Three of these, 120° apart, carry the middle of a centrifuge out to its legs; 360 are needed a year. Measure from the machine's axis and from the horizontal plane on which the drum stands. In that plane lies the underside of a round drive plate, 280 mm across, to be joined to the arm. The drum's edge rests on the arm at 501 mm radius. At 506.8 mm the arm meets an upright end plate, 60 mm wide. On that plate's inner face, 48 mm below the plane, sit two bolt heads of 13 mm diameter, 30 mm apart, which a key must reach. A gearbox flange fills the space under the drive plate out to 62.5 mm. With an unbalanced load the outer end is pushed up with as much as 450 N. The place is wet, and the joints are permanent.

A sawn length of stock rectangular tube, stainless 304, does this without tooling: 50 x 25 x 3 mm, 436.8 mm long, with square ends. It starts at 70 mm radius, 7.5 mm clear of the gearbox flange, and so has 70 mm under the drive plate to weld along.

The tube lies flat. On edge it would be stiffer, but it would reach 50 mm down and cover the bolt heads. Flat, it ends 16.5 mm above them and gives the drum a 40 mm wide seat between its rounded edges.

Strength allows it. From the plate's edge to the end plate is 367 mm, so 450 N makes 165 N m. With a section modulus of about 3,000 mm³, rounded corners included, that is 55 MPa, and the stiffness of the end joint is not even counted.

The model, in CadQuery:

```python
"""Arm.

The origin is the middle of the inner end, 70 mm from the machine's axis and
12.5 mm below the plane on which the drum stands; z points outward and y up.
"""

import cadquery as cq

DRUM_R = 500
WALL = 0.8
BAND_T = 3
BAND_R = DRUM_R + WALL + BAND_T
PAD_T = 8
PAD_R = BAND_R + PAD_T
END_T = 5
ARM_W, ARM_H, ARM_WALL, ARM_CORNER, ARM_START = 50, 25, 3, 5, 70  # width and inner end
ARM_L = PAD_R - END_T - ARM_START
width = ARM_W
height = ARM_H
wall = ARM_WALL
corner = ARM_CORNER
length = ARM_L

bore = (
    cq.Workplane("XY")
    .rect(width - 2 * wall, height - 2 * wall)
    .extrude(length)
    .edges("|Z")
    .fillet(corner - wall)
)

result = (
    cq.Workplane("XY")
    .rect(width, height)
    .extrude(length)
    .edges("|Z")
    .fillet(corner)
    .cut(bore)
)
```
